A silver panel frames the keys of a toy's remote. Datum: the middle key's centre; x across, z up; mm.
- Middle key: round, 8.6 across.
- Four arrow keys, one per quarter turn. Corners of the upper one: ±4.6, 6.8; 0, 7.5; ±5.2, 13; 0, 14.2.
- Four corner keys, mirrored both ways. Corners: 4.7, 16.3; 8.7, 15.2; 12.8, 11.2; 14.6, 12.8; 13.4, 20.2; 4.7, 20.2.
- The keys are soft, stand 3 above the shell's face and travel 0.6. They must not catch.
- Indicator light: 3 across at 0, 20.5.
- The shell will get a recess, 0.5 deep, to this panel's outline.
- Room: half width 18 between 26 below and 18 above the datum, narrowing to 13 at 36 below; top edge at 24.
- Rubbed by fingers daily.
- Needed: 100,000 a year.

The panel is decoration that must not hinder nine keys. It is a flat ABS plate, 1 mm thick, moulded and then sprayed silver. Half its thickness lies in the recess, which locates it and hides its edge. The other half stands proud, so the keys still rise 2.5 mm above it, far more than their 0.6 mm of travel.

Each key has its own opening, 0.3 mm larger all round. That keeps soft keys from rubbing, even with the paint on. The light has a 4.2 mm hole.

The outline is widest beside the lower keys, 17.4 mm to each side, and narrows to a rounded end below them, where the room narrows too. The top edge is at 23.3 mm. Without bosses or ribs the plate has no sink marks to show through the silver. It can be cemented into the recess from the front.

CAD program (build123d, mm):

```python
"""Faceplate. z runs up from the remote's lower end, so the middle key's centre, the brief's datum, is at x = 0, z = 89.
The keys face -y; the shell's face is at y = -10."""

import math
from build123d import *

def paired(*points):
    """An outline from its half on the +x side."""
    return (*points, *((-p[0], *p[1:]) for p in reversed(points) if p[0]))


def polar(centre, radius, angle):
    return centre[0] + radius * math.cos(math.radians(angle)), centre[1] + radius * math.sin(math.radians(angle))


def bearing(a, b):
    return math.degrees(math.atan2(b[1] - a[1], b[0] - a[0]))


SIDES = (1, -1)  # right, left, as seen from the keys' side
REMOTE_FRONT = -10
FACEPLATE = paired((8, 54.2, 18), (17.4, 63, 16), (17.4, 80, 10), (16.3, 83.5, 2), (16.3, 104.5, 2), (15.2, 107.5, 2), (14.6, 112.3, 1))
TRIM_T = 1
RECESS = 0.5
TRIM_Y = REMOTE_FRONT + RECESS  # the panel's back, on the floor of its recess
KEY_Z = 89
ATTACK_D = 8.6
INDICATOR_Z = 109.5
ARROW_KEY = ((-4.6, 6.8, 1.2), (0, 7.5, 8), (4.6, 6.8, 1.2), (5.2, 13, 1.5), (0, 14.2, 15), (-5.2, 13, 1.5))
CORNER_KEY = ((4.7, 16.3, 1), (8.7, 15.2, 2), (12.8, 11.2, 1), (14.6, 12.8, 1), (13.4, 20.2, 1.2), (4.7, 20.2, 1.2))


def spot(axis, u, v, w):
    """The point w along an axis, at u, v across it: (y, z) across x, (x, z) across y, (x, y) across z."""
    return Vector(*{"x": (w, u, v), "y": (u, w, v), "z": (u, v, w)}[axis])


def moved(outline, du=0.0, dv=0.0, flip=1, turn=0):
    return tuple((*polar((du, dv), math.hypot(*p[:2]), bearing((0, 0), (flip * p[0], p[1])) + turn), *p[2:]) for p in outline)


def grown(outline, by):
    """An outline (corners u, v and radius) moved outward all round."""
    corners = [Vector(*p[:2]) for p in outline]
    hand = math.copysign(1, sum(a.cross(b).Z for a, b in zip(corners, corners[1:] + corners[:1])))
    out = []
    for k, p in enumerate(outline):
        before, after = (corners[k] - corners[k - 1]).normalized(), (corners[(k + 1) % len(corners)] - corners[k]).normalized()
        corner = corners[k] + Vector(before.Y + after.Y, -before.X - after.X) * (hand * by / (1 + before.dot(after)))
        radius = p[2] if len(p) > 2 else 0
        out.append((corner.X, corner.Y, radius and max(radius + by * math.copysign(1, hand * before.cross(after).Z), 0.3)))
    return tuple(out)


def wire(axis, outline, w):
    """A closed outline of lines and corner arcs, at w along the axis."""
    corners, runs = [spot(axis, *p[:2], w) for p in outline], []
    for k, p in enumerate(outline):
        here, radius = corners[k], p[2] if len(p) > 2 else 0
        back, on = corners[k - 1] - here, corners[(k + 1) % len(corners)] - here
        angle = math.radians(back.get_angle(on)) / 2
        reach = min(radius / math.tan(angle), 0.49 * back.length, 0.49 * on.length)
        crown = (back.normalized() + on.normalized()).normalized() * reach * (1 - math.sin(angle)) / math.cos(angle)
        runs.append([here + back.normalized() * reach, here + crown, here + on.normalized() * reach] if radius else [here])
    edges = []
    for run, following in zip(runs, runs[1:] + runs[:1]):
        if len(run) > 1:
            edges.append(Edge.make_three_point_arc(*run))
        edges.append(Edge.make_line(run[-1], following[0]))
    return Wire(edges)


def prism(axis, outline, start, end, draft=0.0):
    """An outline drawn along an axis from start to end; with a positive draft it widens on the way."""
    if not draft:
        return Solid.extrude(Face(wire(axis, outline, start)), spot(axis, 0, 0, end - start))
    return Solid.make_loft([wire(axis, outline, start), wire(axis, grown(outline, abs(end - start) * math.tan(math.radians(draft))), end)],
                           ruled=True)


def barrel(axis, at, d, start, end, draft=0.0):
    """A round boss, pin or hole along an axis, d across at its start."""
    length, base = abs(end - start), Plane(spot(axis, *at, start), z_dir=spot(axis, 0, 0, end - start))
    return Solid.make_cone(d / 2, d / 2 + length * math.tan(math.radians(draft)), length, base) if draft else Solid.make_cylinder(d / 2, length, base)


def cut(*solids):
    add(list(solids), mode=Mode.SUBTRACT)


def key_outlines():
    return [*(moved(ARROW_KEY, 0, KEY_Z, turn=90 * k) for k in range(4)), *(moved(CORNER_KEY, 0, KEY_Z, s, turn) for s in SIDES for turn in (0, 180))]


def key_holes(start, end):
    return [*(prism("y", grown(outline, 0.3), start, end) for outline in key_outlines()), barrel("y", (0, KEY_Z), ATTACK_D + 0.6, start, end),
            barrel("y", (0, INDICATOR_Z), 4.2, start, end)]


with BuildPart() as plate:
    add(prism("y", FACEPLATE, TRIM_Y, TRIM_Y - TRIM_T))
    cut(*key_holes(TRIM_Y, TRIM_Y - TRIM_T))

result = plate.part
```
